A screwdriving head moves sideways under a hood, trailing cables and a screw hose in hanging loops. Give them a small mast to hold on to.

It stands against the edge of a machined plate. Datum: the middle of its foot, x across, z up. The plate has M4 threads at (±9, 5). The hose passes through at (0, 106) in a grommet made for a 14 mm hole and a 6 mm wall. Three cables cross a level edge at z 84.5, at x -29.5, -20 and 26. They are held there by push-on clips, 6 wide, for a 6 mm edge. A cable anchor is screwed to the back with M4 at (±8, 32).

The loops may tug with 20 N in any direction, many times a minute. The roof is 155 above the foot. One per machine, 30 a year.

Grommet and clips both want a 6 mm wall, so a flat 6 mm plate can be the whole mast. It is laser-cut from 6061, drilled, tumbled so that no edge chafes a cable, and anodised.

The stem is 30 wide and ends in a half round about the hose's hole, 121 above the foot. A crossbar 80 x 15 at z 77 gives the level edge. Its ends are round, which leaves it straight out to x ±32.5, exactly where the outermost clip ends. All three clips sit outside the stem.

A tug of 20 N at the hose bends the foot most. Across the two screw holes 21 mm of width remain: 20 x 101 / (21 x 6² / 6) = 16 MPa, which is low for this alloy even under constant tugging.

The anchor's M4 threads go right through. Four 5.5 mm holes lie along the bar.

The model, in CadQuery:

```python
"""Mast, drawn flat from the middle of its foot: the brief's z is y here, and z runs through the plate's thickness."""

import cadquery as cq

SIDES = (-1, 1)
CLEAR = {3: 3.4, 4: 4.5, 5: 5.5, 6: 6.6, 8: 9}
END_T = 10
MAST_W, MAST_H, MAST_T, MAST_BAR, MAST_BAR_Z, MAST_EYE = 30, 121, 6, (80, 15), 77, 14
ANCHOR_SCREWS = [(s * 8, 32) for s in SIDES]

bar = cq.Workplane("XY").center(0, MAST_BAR_Z).slot2D(*MAST_BAR).extrude(MAST_T)

mast = (
    cq.Workplane("XY")
    .moveTo(-MAST_W / 2, 0)
    .lineTo(MAST_W / 2, 0)
    .lineTo(MAST_W / 2, MAST_H - MAST_W / 2)
    .threePointArc((0, MAST_H), (-MAST_W / 2, MAST_H - MAST_W / 2))
    .close()
    .extrude(MAST_T)
    .union(bar)
    .faces(">Z")
    .workplane(origin=(0, 0, MAST_T))
    .pushPoints([(0, MAST_H - MAST_W / 2)])
    .hole(MAST_EYE)
    .pushPoints([(x, MAST_BAR_Z) for x in (-30, -10, 10, 30)])
    .hole(5.5)
    .pushPoints([(s * 9, END_T / 2) for s in SIDES])
    .hole(CLEAR[4])
    .pushPoints(ANCHOR_SCREWS)
    .hole(4)
)

result = mast
```
